Two of these, one on each side of a robot's foot, let a fork truck lift the 420 kg machine; that makes 400 a year. Each takes a tine 100 mm wide and 40 mm thick. It rests on two machined iron pads with M12 threads in one row, 50 mm inboard of the tine's centreline, at 85 and 120 mm to either side of mid-length. The pads reach from 38 to 66 mm inboard, and the round base rises 75 mm inboard of the centreline. Paint gets scraped and the hall is dusty.

A standard 140 x 70 x 5 mm box section does nearly the whole job: its 130 x 60 mm opening leaves 15 mm on each side of the tine and 20 mm in height, of which the screw heads take 12, and its inner side stays 5 mm off the round base. It is sawn to 300 mm, which covers both pairs of threads, then drilled and painted.

Four 13.5 mm holes go through the floor, with 20 mm holes above them in the roof, so that screw and key pass in from the top. At 50 mm off centre an 18 mm screw head ends at 59 mm, just on the flat before the inner corner begins at 60.

Half the robot is 2.06 kN. It pries about the end of the box's flat underside, 10 mm beyond the screws: 2.06 × 60 / 10 = 12.4 kN, or 3.1 kN a screw.

The model, in CadQuery:

```python
"""Fork pocket."""

import cadquery as cq

CLEARANCE = {3: 3.4, 4: 4.5, 5: 5.5, 6: 6.6, 8: 9, 10: 11, 12: 13.5, 16: 18}
POCKET, POCKET_WALL, POCKET_R, POCKET_L = (140, 70), 5, 10, 300  # EN 10219 section 140 x 70 x 5
POCKET_HOLES, POCKET_ROW, POCKET_ACCESS = (-120, -85, 85, 120), 50, 20

width, height = POCKET
bore = (
    cq.Workplane("XY")
    .box(POCKET_L, width - 2 * POCKET_WALL, height - 2 * POCKET_WALL)
    .edges("|X")
    .fillet(POCKET_R - POCKET_WALL)
)
pocket = cq.Workplane("XY").box(POCKET_L, width, height).edges("|X").fillet(POCKET_R).cut(bore)

holes = cq.Workplane("XY").pushPoints([(x, POCKET_ROW) for x in POCKET_HOLES])
pocket = pocket.cut(holes.circle(CLEARANCE[12] / 2).extrude(-height / 2))
pocket = pocket.cut(
    cq.Workplane("XY")
    .pushPoints([(x, POCKET_ROW) for x in POCKET_HOLES])
    .circle(POCKET_ACCESS / 2)
    .extrude(height / 2)
)

result = pocket
```
